Two equal servo motors in a robot's elbow each drive a gear wheel of module 2 with 80 teeth, whose axis lies 125 mm from the motor's. One wheel lies 25 to 43 mm in front of its motor's flange, the other 51 to 69 mm. The motor shaft is 22 mm thick and 50 mm long, with a shoulder 25 mm from the flange and a 6 mm key beyond it. Its end has no thread, so retaining compound keeps the gear in place along it. A single design should serve both motors. Each motor must come out backward, with its gear on, through a 95 mm bore. Torque is 12 N m steady and about 23 N m at peak, at up to 3,800 rpm in grease. With two in each robot, 24 are made a year.

A centre distance of 125 mm and an 80-tooth wheel leave 45 teeth at module 2. The tips are then 94 mm across, which just passes the 95 mm bore.

The two wheels lie 26 mm apart along the shaft, so the gear has an 18 mm toothed rim and a 26 mm hub, 44 mm in all. With the rim against the shoulder it meets the near wheel. Turned round, with the hub against the shoulder, it meets the far one; the rim then stands just past the shaft's end, carried by the hub. The bore and its keyway run right through, so both ways work.

At 23 N m the teeth carry 23 / 0.045 = 510 N, little for 18 mm of face. The speed asks more: 3,800 rpm is about 18 m/s. Hence 42CrMo4 with hardened teeth, hobbed, and a ground bore. The 40 mm hub leaves about 6 mm of steel above the keyway.

The model, in CadQuery:

```python
"""Wrist pinion. Its rim's free end is on z = 0 and its hub points to +z; WHEEL_5 is measured from the elbow's origin, 175 mm behind the motor's flange."""

import math
import cadquery as cq

SLIP = 0.04
LEAD = 0.5
KEY_WIDTH, KEY_HUB = 6, 2.8  # DIN 6885, with the depth of the hub's way; a key is h9, a hub's way JS9


def polar(radius, angle):
    return radius * math.cos(math.radians(angle)), radius * math.sin(math.radians(angle))


def tooth_gaps(module, teeth, length, backlash=0.12):
    """The gaps between involute teeth of 20 degrees, with a tooth on +x."""
    pitch = module * teeth / 2
    root, tip = pitch - 1.25 * module, pitch + module
    radii = [root, pitch - 0.3 * module, pitch + 0.35 * module, tip]
    half = [tooth_angle(r, pitch, module, backlash) for r in radii]
    step = 360 / teeth
    fall = [polar(r, a) for r, a in zip(radii, half)][::-1]
    rise = [polar(r, step - a) for r, a in zip(radii, half)]
    gap = (
        cq.Workplane("XY")
        .moveTo(*fall[0])
        .spline(fall[1:], includeCurrent=True)
        .lineTo(*rise[0])
        .spline(rise[1:], includeCurrent=True)
        .lineTo(*polar(tip + 1, step - half[-1]))
        .lineTo(*polar(tip + 1, half[-1]))
        .close()
        .extrude(length)
        .val()
    )
    return cq.Workplane("XY").polarArray(0, 0, 360, teeth).eachpoint(lambda loc: gap.moved(loc))


def tooth_angle(radius, pitch, module, backlash):
    """Half the angle that an involute tooth takes at a radius."""
    def involute(r):
        a = math.acos(min(1, pitch * math.cos(math.radians(20)) / r))
        return math.tan(a) - a
    return math.degrees((math.pi * module / 2 - backlash) / (2 * pitch) + involute(pitch) - involute(radius))


MOTOR_SHAFT = 22
MODULE = 2
WRIST_TEETH = (45, 80)  # a pinion passes its motor's pilot bore, so the motor is changed from behind


def blank_d(teeth):
    return MODULE * (teeth + 2)


WHEEL_5 = (200, 218)
PINION_LENGTH = 44
RIM_LENGTH = WHEEL_5[1] - WHEEL_5[0]

rim_r = blank_d(WRIST_TEETH[0]) / 2
hub_r = 40 / 2
bore_r = (MOTOR_SHAFT + SLIP) / 2

pinion = (
    cq.Workplane("XZ")
    .polyline([
        (bore_r + LEAD, 0),
        (rim_r - LEAD, 0),
        (rim_r, LEAD),
        (rim_r, RIM_LENGTH - LEAD),
        (rim_r - LEAD, RIM_LENGTH),
        (hub_r, RIM_LENGTH),
        (hub_r, PINION_LENGTH - LEAD),
        (hub_r - LEAD, PINION_LENGTH),
        (bore_r + LEAD, PINION_LENGTH),
        (bore_r, PINION_LENGTH - LEAD),
        (bore_r, LEAD),
    ])
    .close()
    .revolve(360, (0, 0), (0, 1))
)
pinion = pinion.cut(tooth_gaps(MODULE, WRIST_TEETH[0], RIM_LENGTH))

# The way in a hub, on its +x side.
keyway = cq.Workplane("XY").box(
    MOTOR_SHAFT / 2 + KEY_HUB, KEY_WIDTH, PINION_LENGTH, centered=(False, True, False)
)

result = pinion.cut(keyway)
```
